Motor heat in a sealed underwater robot has to cross from a metal plate to the plastic ceiling, which water cools from above. This part bridges the gap.

- The gap is 12 mm high. A soft pad 2.5 mm thick, 3 W/mK, goes on top and should be squeezed by about 0.5 mm.
- The flat area of ceiling is 66 x 49 mm, with rounded corners.
- The plate below is 3 mm aluminium with two 4.5 mm holes, 36 mm apart along the long side and centred. Screws come from below; there is no access from above.
- Each part passes 10 W. The plastic ceiling conducts badly, so contact area counts.
- The robot needs weight high up to balance on walls: at least 0.18 kg here is wanted.
- Dry, but condensation is possible.
- 6,000 a year.

Two wishes meet here: a large contact face and weight. Mild steel serves both. Over this short path it costs only 10 x 0.01/(50 x 0.00285) = 0.7 K, so a better conductor would gain almost nothing. Aluminium of the same size would weigh about 75 g; steel weighs 218 g.

The block is 62 x 46 mm with corners of 8 mm, which nearly fills the flat ceiling. Its thickness of 10 mm plus the 2.5 mm pad exceeds the gap by 0.5 mm, the squeeze asked for.

It is laser cut from plate. Two M4 holes, 36 mm apart, are drilled and tapped right through in a jig, so the screws need no nuts above. Zinc plating protects it from condensation.

The part in build123d (millimetres):

```python
"""Heat block. Bridges the gap to the lid's wet ceiling. Of steel: weight up here keeps both ends of the tracks on a wall."""

import math
from build123d import *

HEAT_PAD = (62, 46, 2.5)
BLOCK_T = 10
BLOCK_CORNER = 8
BLOCK_SCREW_X = 18


def polar(r, count, start=0):
    return [(r * math.cos(math.radians(start + 360 * k / count)), r * math.sin(math.radians(start + 360 * k / count))) for k in range(count)]


with BuildPart() as bridge:
    with BuildSketch():
        RectangleRounded(*HEAT_PAD[:2], BLOCK_CORNER)
    extrude(amount=BLOCK_T)
    with Locations(*polar(BLOCK_SCREW_X, 2)):
        Hole(2)

result = bridge.part
```
